A robot vacuum charges through two metal pads underneath. This part carries the right-hand pad and closes the base around it. Measure from the robot's centre on the floor, front −y.

The pad is a brass plate, 15.4 wide by 15.8 mm long and 0.38 mm thick, centred on (38.7, −99.7). Its lower face must lie at z 8.8, where the dock's contact pushes up with 1 N. Two tabs, 12.4 mm wide, rise from its front and rear edges; barbs make them 13.2 mm wide and catch from z 11.95 up.

The base's underside is at z 10, with a recess up to z 11.8; from 116 mm radius both curve up toward the rim, and at 133 mm they are 4.4 mm higher. Above the pad the base has a 5 mm socket up to z 17, and a 2.2 mm screw comes down through its roof, reaching z 12.1. Neighbours: a caster well of 24.5 mm radius at (0, −104.7), a battery cover ending at y −80.7 with a 4.7 mm radius lobe at (46.5, −82), and a bumper beyond 134 mm radius. We need 60,000 a year.

The base's screw comes from above, so the cover is held from inside. A 4.7 mm boss enters the base's socket up to z 17 and takes the screw. Its hole stops at z 10.8, which leaves 1.6 mm of plastic behind the pad.

The plate is 1.8 mm of ABS, flush with the underside. The pad has to sit lower than that, so a pedestal with sloping sides, about 22 mm square at its face, comes down to z 9.2; the 0.38 mm pad then lands at 8.8.

Two slots, 12.5 x 1.2 mm, pass the tabs. The barbs are 0.7 mm wider than the slots, so they snap through and catch behind the plate with 0.15 mm of play. The dock's push seats the pad against the pedestal and doesn't load them.

The outline follows the caster well, the battery cover's lobe and the bumper's edge. The pedestal's root, 24.2 mm square at z 11.4, is cut off flush with the plate's edge beside the caster well, at x 27 to 26.8. A whole root would stand up to 0.4 mm out of that edge. The gap round the cover is only 0.2 mm, so it would strike the base by up to 0.2 mm, and it would be an undercut in the mould. Cut flush, it keeps the gap, and the cover parts at half the plate's thickness.

The model, in CadQuery:

```python
"""Right pad cover."""

import math
import cadquery as cq

FINE = 0.6  # draft of ribs, bosses and deep walls
SMALL = 2.2  # thread-forming screws
PILOT = {SMALL: 1.75}
UNDER = 10  # ground clearance
SLOPE_R, SLOPE, SLOPE_BLEND = 125.7, 0.6, 35  # the underside rises toward the rim
LEDGE_R = 134
COVER_T = 1.8
COVER_Y = (-80.7, -54.7)
COVER_SCREW = (46.5, -82)
PAD_AT = (38.7, -99.7)
PAD_L = 15.8
PAD_SEAT, PAD_SEAT_Z, PAD_BOSS = 23, 9.2, 17
TAB_W = 12.4
CASTER_Y = -104.7
WELL_R = 24.5
CASTER = (0, CASTER_Y)


def level(z, at=(0, 0)):
    """A horizontal workplane at height z, centred on at."""
    return cq.Workplane("XY", origin=(*at, z))


def pad_cover_plan():
    """The outline of the cover, as a prism from z = 8 to 20."""
    return (
        level(8)
        .polyline([
            (14, COVER_Y[0] - 0.4), (14, -95), (27, -95), (26.8, -113), (23.8, -136),
            (59, -128), (51, -111), (51, COVER_Y[0] - 0.4),
        ])
        .close()
        .extrude(12)
        .edges(cq.selectors.NearestToPointSelector((26.8, -113, 14)))
        .fillet(30)
        .edges(cq.selectors.NearestToPointSelector((51, -111, 14)))
        .fillet(20)
        .intersect(level(7).circle(LEDGE_R - 0.8).extrude(14))
        .cut(level(7, CASTER).circle(WELL_R + 1.6).extrude(14))
        .cut(level(7, COVER_SCREW).circle(5).extrude(14))
    )


def plate():
    """A flat that rises to the rim, COVER_T thick."""
    angle = math.atan(SLOPE)
    start = SLOPE_R - SLOPE_BLEND * math.tan(angle / 2)

    def blend(a, lift=0):
        return (start + SLOPE_BLEND * math.sin(a), UNDER + lift + SLOPE_BLEND * (1 - math.cos(a)))

    return (
        cq.Workplane("XZ")
        .moveTo(0, UNDER)
        .lineTo(*blend(0))
        .threePointArc(blend(angle / 2), blend(angle))
        .lineTo(*blend(angle, COVER_T))
        .threePointArc(blend(angle / 2, COVER_T), blend(0, COVER_T))
        .lineTo(0, UNDER + COVER_T)
        .close()
        .revolve(360, (0, 0, 0), (0, 1, 0))
    )


def make_right_pad_cover():
    plan = pad_cover_plan()
    seat_plan = cq.Sketch().rect(PAD_SEAT + 1.2, PAD_SEAT + 1.2).vertices().fillet(2.6)
    seat = (
        level(UNDER + 1.4, PAD_AT)
        .placeSketch(seat_plan)
        .extrude(PAD_SEAT_Z - UNDER - 1.4, taper=25)
        .intersect(plan)  # its root ends flush with the plate's edge
    )
    boss = level(UNDER + 1, PAD_AT).circle(4.7 / 2).extrude(PAD_BOSS - UNDER - 1, taper=FINE)
    pilot = level(PAD_BOSS, PAD_AT).circle(PILOT[SMALL] / 2).extrude(UNDER + 0.8 - PAD_BOSS, taper=FINE)
    tabs = level(5, PAD_AT).rarray(1, PAD_L - 1, 1, 2).rect(TAB_W + 0.1, 1.2).extrude(11)
    return plan.intersect(plate()).union(seat).union(boss).cut(pilot).cut(tabs)


result = make_right_pad_cover()
```
